We need a level seat for a scanning lidar on the sloping steel nose of a robot. Put the origin on the lidar's axis, at its underside; x runs to the rear, z up, in mm.

The lidar weighs 0.42 kg, is 84 across and has M4 threads on a 44 square underneath. Two 5 mm leads leave at its middle. Below the origin the nose is at z −57; it rises rearward at 41.1° and ends at x 56. It has a hand opening of ±34 in x and ±38 in y.

A removable cover surrounds the seat, with inner faces at y ±53.5 and x −73.5. Its lip rests on the seat. Its M4 screws enter from outside at (−63, ±42) on top, and on both sides at x 17, z −19 and x −14, z −51. A sponge strip on the nose, 2 thick and ±51 in y, seals the foot of the cover's front wall.

Bumps reach 3 g, and water may run in. 200 a year.

Load is no issue: 0.42 kg at 3 g is 12 N. What matters is a level top on a 41° slope and threads that can be reached from outside.

One sheet of 1.52 mm DC01 is laser cut and folded into a table: a flat top, two side walls and a short rear leg. The side walls grow from 16 mm at the back to 119 mm at the front, and their lower edges are cut to the slope, so welding them to the nose sets the top level. The front stays open, because the cover closes it, and water can drain out there, past the ends of the sponge strip.

The side walls stand at y ±52.9, 0.6 mm inside the cover, which leaves room for paint and bend error. The cover's six screws get clinch nuts in 5.4 mm holes, as the sheet is too thin for M4 threads. The lidar is screwed from below through four 4.5 mm holes, reached by way of the nose's opening. A 20 mm hole passes its leads. The lidar's foot is set on a closed ring of sealant, outside its four screws: their holes reach 33.4 mm from the axis and the foot 42 mm, which leaves 8.6 mm for the ring. Without it, water on the level top would creep under the foot and drip through the lead hole and the nose's opening into the robot. The sealant must be renewed whenever the lidar comes off.

CAD program (CadQuery, mm):

```python
"""Lidar seat, in the robot's coordinates: the brief's origin lies at (-163, 0, 503). The pedestal is the brief's cover."""

import math
import cadquery as cq

SIDES = (-1, 1)  # left, right
CLEAR = {3: 3.4, 4: 4.5, 5: 5.5, 6: 6.6, 8: 9, 10: 11}  # ISO 273 medium
CLINCH = {3: (4.2, 6.3, 1.5), 4: (5.4, 7.9, 2.0)}  # self-clinching nuts: hole, body, height
RIVET_HEAD = 1
SKIN = 1.52
SEAM = 0.05  # root gap of a welded edge
FRAME_TOP = 492.5
SHELF_Z = FRAME_TOP + RIVET_HEAD + SKIN
NOSE_X = -255
NOSE_HIGH = 366
SHOULDER_X = -107
SLOPE = math.atan2(SHELF_Z - NOSE_HIGH, SHOULDER_X - NOSE_X)
PEDESTAL_X, PEDESTAL_Y, PEDESTAL_Z = -238, 55, 503
SEAT_PLAY = 0.6  # a side, between the seat and the pedestal, for their coats and bends; the pedestal's walls are free behind their fold and spring in under the screws
PEDESTAL_END = -116
PEDESTAL_SCREWS = [(-146, 484), (-177, 452)]
LIP_SCREW_X = -226
LIP_SCREW_Y = 42
LIDAR_X = -163
LIDAR_SCREWS = 44


def slope_z(x):
    return NOSE_HIGH + (x - NOSE_X) * math.tan(SLOPE)


front, y = PEDESTAL_X + 2.2 * SKIN, PEDESTAL_Y - SKIN - SEAT_PLAY
bend = 2 * SKIN  # outer radius of a fold
corner = SKIN + 0.2  # setback of the walls at an open corner
fold_z = PEDESTAL_Z - bend
rear_z = slope_z(PEDESTAL_END) + SEAM

# top, folded down into the rear wall
seat = (
    cq.Workplane("XZ")
    .moveTo(front, PEDESTAL_Z)
    .lineTo(PEDESTAL_END - bend, PEDESTAL_Z)
    .tangentArcPoint((PEDESTAL_END, fold_z), relative=False)
    .lineTo(PEDESTAL_END, rear_z)
    .lineTo(PEDESTAL_END - SKIN, rear_z)
    .lineTo(PEDESTAL_END - SKIN, fold_z)
    .tangentArcPoint((PEDESTAL_END - bend, PEDESTAL_Z - SKIN), relative=False)
    .lineTo(front, PEDESTAL_Z - SKIN)
    .close()
    .extrude(y - bend, both=True)
)

# the rear wall is wider than its fold
rear = cq.Workplane("XY", origin=(PEDESTAL_END - SKIN / 2, 0, rear_z)).box(
    SKIN, 2 * (y - corner), fold_z - rear_z, centered=(True, True, False)
)

# side wall and its fold
fold = (
    cq.Workplane("YZ", origin=(front, 0, 0))
    .moveTo(0, PEDESTAL_Z)
    .lineTo(y - bend, PEDESTAL_Z)
    .tangentArcPoint((y, fold_z), relative=False)
    .lineTo(y - SKIN, fold_z)
    .threePointArc(
        (y - bend + SKIN * math.sqrt(0.5), fold_z + SKIN * math.sqrt(0.5)),
        (y - bend, PEDESTAL_Z - SKIN),
    )
    .lineTo(0, PEDESTAL_Z - SKIN)
    .close()
    .extrude(PEDESTAL_END - bend - front)
)
wall_end = PEDESTAL_END - corner
wall = (
    cq.Workplane("XZ", origin=(0, y, 0))
    .polyline([
        (front, fold_z),
        (wall_end, fold_z),
        (wall_end, slope_z(wall_end) + SEAM),
        (front, slope_z(front) + SEAM),
    ])
    .close()
    .extrude(SKIN)
)
side = fold.union(wall)
seat = seat.union(rear).union(side).union(side.mirror("XZ"))

# clinch nuts for the pedestal's screws
wall_holes = (
    cq.Workplane("XZ")
    .pushPoints(PEDESTAL_SCREWS)
    .circle(CLINCH[4][0] / 2)
    .extrude(y + 1, both=True)
)
lip_holes = (
    cq.Workplane("XY", origin=(0, 0, PEDESTAL_Z))
    .pushPoints([(LIP_SCREW_X, s * LIP_SCREW_Y) for s in SIDES])
    .circle(CLINCH[4][0] / 2)
    .extrude(SKIN, both=True)
)
seat = seat.cut(wall_holes).cut(lip_holes)

lidar = cq.Workplane("XY", origin=(LIDAR_X, 0, PEDESTAL_Z))
lidar_holes = (
    lidar.rarray(LIDAR_SCREWS, LIDAR_SCREWS, 2, 2)
    .circle(CLEAR[4] / 2)
    .extrude(SKIN, both=True)
)
lead_hole = lidar.circle(20 / 2).extrude(SKIN, both=True)  # for the leads; a ring of sealant under the lidar's foot, outside its screws, keeps water out
seat = seat.cut(lidar_holes).cut(lead_hole)

result = seat
```
